The nose cover of a driverless truck has a long slot for a safety scanner. A hand could reach up through it to gears and live terminals, and this part closes the way. The datum is the middle of the steel deck's front edge, at its top face.

- The deck is 12.7 mm thick. Its front edge is straight for 326 mm each side, then runs back at 45°.
- The cover's inside lies 88 mm ahead, crowned at a radius of 1,462 mm; a bulge at the middle, flat for 74 mm each side, adds 7 mm. Its corner facets run 18 mm outside the deck's. It pulls off forward.
- The slot reaches 358 mm each side; its upper edge is 6.7 mm below the datum.
- The scanner's top is 8.7 mm below the datum.
- The scanner's lead rises 60 mm left and 20 mm ahead, through a grommet for a 20 mm hole in 3 mm sheet.
- 300 a year.

A flat shelf in front of the deck does the job, so this is one laser-cut blank of 3 mm S235 with no bends. It is welded to the deck's edge with the top faces flush. That leaves 5.7 mm over the scanner.

The rear edge follows the deck, and the front edge follows the cover 4 mm inside it. The cover can then slide off without scraping. Behind the bulge a crowned edge won't do: the bulge is flat, so the gap would grow from 11 mm in the middle to 12.9 mm at 74 mm each side, and a 12 mm test finger would pass. There a shallow tab runs straight across, 86 mm ahead of the deck, for 85 mm each side of the middle. That leaves 9 mm to the bulge, and 10 mm at most beside the tab, where the bulge's flanks draw in. On the corner facets the shelf shrinks to a strip 14 mm wide. It runs on to 30 mm behind the deck's front edge, 28 mm past the end of the slot, so a hand can't come round it.

The only hole is the 20 mm one for the lead's grommet, and the sheet thickness suits that grommet.

The model, in CadQuery:

```python
"""Slot roof. Keeps hands that come in by the scanner's slot from the gears and the terminals.
The origin is 168 mm behind the deck's front edge, at the sheet's underside. The front is toward -y, and -x is left as seen from the front."""

import math
import cadquery as cq

T3 = 3.04
T8 = 7.94
T10 = 9.53
WALL = 3
DRAFT = 3
SEAM_Y = -100  # the cover ends here
BODY_HALF = 385
FACE_R = 1465
CREASE_R = 12
BASE_ROW = (BODY_HALF, 524, -259)
MAST_Y0 = 305
SIDE_X = 381
INSIDE_X, WALL_Y = SIDE_X - T8, MAST_Y0 - T10
DECK_Y0 = -168
DECK_CORNER = 494
SCANNER_LEAD_AT, ROOF_END_Y = (-60, -188), -138  # in the slot roof
HEAD_HOLE = 20
TAB_Y, TAB_HALF = -254, 85  # behind the cover's flat bulge the front edge runs straight across, to keep fingers out


def tan(angle):
    return math.tan(math.radians(angle))


def symmetric(points):
    """A closed outline from its right half."""
    return [*points, *[(-x, y) for x, y in points[::-1]]]


def plan(row, inset):
    """A plate with the body's outline in plan: crowned front, two corner facets, two drafted sides."""
    half, corner, nose = row
    half, corner, radius, centre = half - inset, corner - inset * math.sqrt(2), FACE_R - inset, nose + FACE_R
    reach = corner + centre
    crease = (reach - math.sqrt(2 * radius**2 - reach**2)) / 2
    side_y = (half - corner - SEAM_Y * tan(DRAFT)) / (1 - tan(DRAFT))
    right = [(crease, crease - corner), (corner + side_y, side_y), (half, SEAM_Y)]
    return (
        cq.Workplane("XY")
        .moveTo(-crease, crease - corner)
        .threePointArc((0, nose + inset), right[0])
        .polyline(symmetric(right)[1:-1], includeCurrent=True)
        .close()
        .extrude(T3)
        .edges("|Z")
        .filter(lambda e: e.Center().y < SEAM_Y - 1)
        .fillet(CREASE_R - inset)
    )


tab = cq.Workplane("XY").box(2 * TAB_HALF, 20, T3, centered=(True, False, False)).translate((0, TAB_Y, 0))

deck = (
    cq.Workplane("XY")
    .polyline(symmetric([(DECK_CORNER + DECK_Y0, DECK_Y0), (INSIDE_X, INSIDE_X - DECK_CORNER), (INSIDE_X, WALL_Y)]))
    .close()
    .extrude(T3)
    .edges("|Z")
    .edges("<Y")
    .fillet(10)
)

behind = cq.Workplane("XY").box(2 * BODY_HALF, 100, T3, centered=(True, False, False)).translate((0, ROOF_END_Y, 0))

lead_hole = cq.Workplane("XY").pushPoints([SCANNER_LEAD_AT]).circle(HEAD_HOLE / 2).extrude(T3)

result = plan(BASE_ROW, WALL + 4).union(tab).cut(deck).cut(behind).cut(lead_hole)
```
